A toy robot built on an 8 mm pin system needs one straight member for two jobs: carrying the front of each track, and forming the two sides of a slot that swings the head.

- Pins cross it square to its length. From the first position, which only the head job pins: track job at 16, 32, 40 and 48 mm; head job at 0 and 16 mm.
- System hole: 4.9 mm, with a 6.2 x 0.8 mm counterbore at each face for the pins' 6.0 mm collars.
- Neighbours lie against both faces in layers of 8 mm.
- Track job: held at 40 and 48 mm; 6 N acts across the row, 4 mm beyond the first position, on a neighbour pinned at 16 and 32 mm.
- Head job: a 7.8 mm roller runs along one face from 26 to 38 mm, with under 1 N, but 14 N square to the face if someone holds the head.
- Indoors, rebuilt by hand; 240,000 a year.

Seven holes at 8 mm cover both sets of positions, so one moulding does both jobs and the child can't pick the wrong one. It is ABS, from a two-plate mould parted through the middle, with 0.6 degrees of draft each way.

The beam is 7.8 mm thick, 0.1 off each face, so stacked layers don't bind. It is 7.4 mm wide with round ends. In the track job, the hole at 40 mm sees 6 N x 44 mm = 264 N mm on a modulus of about 45 mm³, or 6 MPa. A held head is harder: 14 N x 22 mm = 308 N mm at the hole at 16 mm, on 18 mm³ sideways, gives 17 MPa, which ABS takes.

Shallow pockets, 0.8 mm deep, take plastic out between the hole rims. They stop 0.8 mm short of the beam's edges, and 0.5 mm stays beside each counterbore at the face, so the roller has a rail above and below all along its path.

The part in build123d (millimetres):

```python
"""Beam 7."""

import functools
import math
from build123d import *

GRID = 8  # holes and studs of the common pin-and-beam system
PLAY = 0.1  # off each face
HALF = GRID / 2 - PLAY  # half a beam's thickness
BEAM_R = 3.7
DRAFT, DRUM_DRAFT = 0.6, 1.3
LAND = 2.8  # a seat that grips is this long, without draft
GRIP = 0.04  # interference of pins, axles and studs; the system's moulds must hold these sizes to 0.01
CROSS_ROOM = 0.06  # a cross hole grips two opposite tips of its axle, and is so much wider elsewhere
HOLE_D, COUNTERBORE_D, COUNTERBORE = 4.9, 6.2, 0.8
AXLE_D, AXLE_ARM = 4.8, 1.85
X = Vector(1, 0, 0)
Z = Vector(0, 0, 1)


def lean(depth, radius=0):
    """What the draft takes off over that depth; a wide drum has more."""
    return depth * math.tan(math.radians(DRUM_DRAFT if radius > 6 else DRAFT))


def at(origin, z=Z, x=X):
    """A place, by where a piece's own z and x point."""
    return Location(Plane(origin, x_dir=x, z_dir=z))


def turned(*profile):
    """A solid of revolution about z, from (radius, z) corners."""
    with BuildPart() as part:
        with BuildSketch(Plane.XZ):
            Polygon(*profile, align=None)
        revolve(axis=Axis.Z)
    return part.part


def both_ways(*half):
    """A profile from its upper half, which starts at z = 0."""
    return [(r, -z) for r, z in half[:0:-1]] + list(half)


def slab(sketch, half):
    """A sketch drawn up and down with draft, from a parting at z = 0."""
    with BuildPart() as part:
        extrude(sketch, amount=half, taper=DRAFT)
        mirror(about=Plane.XY)
    return part.part


def slot(length, radius=BEAM_R):
    """A beam's outline from its first hole, at the origin, along x."""
    with BuildSketch() as sketch:
        with Locations((length / 2, 0)):
            SlotCenterToCenter(length, 2 * radius)
    return sketch.sketch


def cross(grow=0, room=0):
    """The section of the system's cross axle. A hole for it has room everywhere but at the two tips on x."""
    with BuildSketch() as sketch:
        Rectangle(GRID, AXLE_ARM + grow + room)
        Circle((AXLE_D + grow) / 2, mode=Mode.INTERSECT)
        Rectangle(AXLE_ARM + grow + room, GRID)
        Circle((AXLE_D + grow + room) / 2, mode=Mode.INTERSECT)
    return sketch.sketch


def cross_way(*stations):
    """A cross-shaped core through (z, oversize) stations."""
    with BuildPart() as part:
        loft([Pos(0, 0, z) * cross(grow, CROSS_ROOM).face() for z, grow in stations], ruled=True)
    return part.part


@functools.cache
def pin_hole(half=HALF):
    """The system's round hole, with a lead-in and a counterbore at each end."""
    floor, r, big = half - COUNTERBORE, HOLE_D / 2, COUNTERBORE_D / 2
    side = both_ways((r, 0), (r, floor - 0.3), (r + 0.2, floor), (big, floor), (big + 0.04, half + PLAY))
    return turned((0, -half - PLAY), *[p for p in side if p[1]], (0, half + PLAY))


@functools.cache
def cross_hole(half=HALF):
    """Grips a cross axle in its middle, and opens toward both ends."""
    land = min(LAND, half - 0.5)
    drafted = [(half - 0.4, 2 * lean(half - 0.4 - land) - GRIP)] * (half > HALF)
    side = [(land, -GRIP), *drafted, (half + PLAY, 0.3 - CROSS_ROOM)]
    return cross_way(*[(-z, grow) for z, grow in side[::-1]], *side)


def stand(solid, *places):
    """Copies of a feature."""
    return [(place if isinstance(place, Location) else Pos(*place)) * solid for place in places]


@functools.cache
def beam_pocket():
    """Cores a beam's face between the rims of two holes, on one side; it lies midway between them."""
    with BuildPart() as part:
        with BuildSketch(Plane.XY.offset(HALF)):
            with Locations((0, 2.1)):
                Rectangle(GRID / 2, 1.6)
            with GridLocations(GRID, 0, 2, 1):
                Circle(COUNTERBORE_D / 2 + 0.55, mode=Mode.SUBTRACT)
        extrude(amount=-COUNTERBORE, taper=3)
    return part.part


def beam_pockets(holes, half):
    """Between neighbouring round holes, in both faces; a thin beam has none."""
    middles = [x + GRID / 2 for x in holes if x + GRID in holes and half == HALF]
    return stand(beam_pocket(), *[at((x, 0, 0), up * Z, along * X) for x in middles for up in (1, -1) for along in (1, -1)])


holes = "o" * 7
half = HALF

with BuildPart() as part:
    add(slab(slot(GRID * (len(holes) - 1)), half))
    for k, letter in enumerate(holes):
        with Locations(Location((GRID * k, 0, 0), (90 * (letter == "y"), 0, 0))):
            add(cross_hole(half) if letter == "+" else pin_hole(half), mode=Mode.SUBTRACT)
    if pockets := beam_pockets([GRID * k for k, letter in enumerate(holes) if letter == "o"], half):
        add(pockets, mode=Mode.SUBTRACT)

result = part.part
```
